- Loose winding key for a collector's tin toy; 50,000 a year.
- It fits a 2.4 mm square shaft end, 4.7 mm long. Datum: the root of that square, where the key stops.
- The toy's wall is about 6 mm out from the root, with a round hole of 6.5 mm on the same axis. The key must turn freely in it.
- The grip has to stand well clear of the wall for fingers, and should look like an old clock key.
- Normal winding takes up to 120 N mm. Some people force it to 250 N mm at the stop; it must not twist off.
- Works cost is tight, and there is no soldering or welding.

A separate tube and grip would need a joint, so the key is one 1.2 mm steel blank. The grip stays flat, and a flap beside the shank is folded three times round a square mandrel. The socket is 2.5 mm square, 0.1 mm over the shaft.

Folded, the shank is 4.9 mm square. Its farthest corner swings at about 6.1 mm diameter, which still turns in the 6.5 mm hole. The shank is 19 mm long, and the wings begin about 16 mm outside the wall. Two round wings, 24.5 mm across, give fingers their leverage, and their 3 mm holes suit the old look.

The neck between shank and grip is the weak place. It flares to 4.2 mm beside the fold's relief. At a yield of 220 MPa it twists through at about 0.72 × 3.8 × 127 = 350 N mm. That is 1.4 times a forced key, a thin margin that has to be tested. Brass plating gives the colour.

CAD program (build123d, mm):

```python
"""Key. One blank: the bow, and a flap that is folded round to a tube for the arbor's square.
X runs along the shank from the socket's mouth, which stops at the square's root; the shaft's axis lies at Y = 0, Z = 2.45."""

from math import cos, radians, sin
from build123d import *

PLAY = 0.1  # the socket over the shaft's square; the gap at the fold's seam


def polar(radius, angle, centre=(0, 0)):
    return centre[0] + radius * cos(radians(angle)), centre[1] + radius * sin(radians(angle))


KEY_SQUARE = 2.4
KEY_T, KEY_L, WING_D, WING_PITCH, WING_HOLE, WING_WAIST = 1.2, 32.0, 10.0, 14.5, 3.0, 7.0
SHANK_L, KEY_NECK_W, KEY_NECK_R = 19.0, 4.2, 0.6
KEY_FLARE_L = 4.0  # the neck flares on the seam's side, to keep its width beside the flap's relief
KEY_SOCKET, KEY_BEND_R = KEY_SQUARE + PLAY, 0.6  # the shank is folded square over its whole length


def strip(moves, thick, start=(0, 0), heading=0):
    """Edge view of a bent strip. A move is a straight length, or (mean radius, angle) of a bend, to the left if positive."""
    sides = []
    for side in (thick / 2, -thick / 2):
        here, way, edges = polar(side, heading + 90, start), heading, []
        for move in moves:
            if isinstance(move, tuple):
                turn = 90 if move[1] > 0 else -90
                radius = move[0] - side * turn / 90
                centre = polar(radius, way + turn, here)
                middle, there = (polar(radius, way - turn + move[1] * part, centre) for part in (0.5, 1))
                edges.append(Edge.make_three_point_arc(here, middle, there))
                way += move[1]
            else:
                there = polar(move, way, here)
                edges.append(Edge.make_line(here, there))
            here = there
        sides.append(edges)
    left, right = sides
    ends = [Edge.make_line(left[0] @ 0, right[0] @ 0), Edge.make_line(left[-1] @ 1, right[-1] @ 1)]
    face = Face(Wire([ends[0], *right, ends[1], *left]))
    return face if face.normal_at().Z > 0 else -face


def rounded_polygon(corners):
    """A face through corners (x, y, radius)."""
    with BuildSketch() as outline:
        with BuildLine():
            Polyline([c[:2] for c in corners], close=True)
        make_face()
        for x, y, radius in corners:
            if radius:
                fillet(outline.vertices().sort_by_distance((x, y, 0))[0], radius)
    face = outline.face()
    return face if face.normal_at().Z > 0 else -face


wing_x, land, bend = KEY_L - WING_D / 2, KEY_SOCKET - 2 * KEY_BEND_R, (KEY_BEND_R + KEY_T / 2, 90)
edge, bow_x = -(KEY_SOCKET + KEY_T) / 2, wing_x - WING_WAIST / 2
neck = rounded_polygon([(0, land / 2, 0), (0, edge, 0), (SHANK_L - KEY_FLARE_L, edge, KEY_FLARE_L), (SHANK_L, land / 2 - KEY_NECK_W, KEY_FLARE_L),
                        (bow_x, -KEY_NECK_W, 0), (bow_x, KEY_NECK_W, 0), (SHANK_L + KEY_T, KEY_NECK_W / 2, KEY_NECK_R), (SHANK_L + KEY_T, land / 2, 0)])
with BuildPart() as key:
    with BuildSketch():
        add(neck)
        with Locations((wing_x, 0)):
            Rectangle(WING_WAIST, WING_PITCH)
            with Locations([(0, side * WING_PITCH / 2) for side in (1, -1)]):
                Circle(WING_D / 2)
                Circle(WING_HOLE / 2, mode=Mode.SUBTRACT)
    extrude(amount=KEY_T)
    extrude(Plane.YZ * strip([bend, land, bend, land, bend, KEY_SOCKET - KEY_BEND_R - PLAY], KEY_T, (land / 2, KEY_T / 2)), SHANK_L)

result = key.part
```
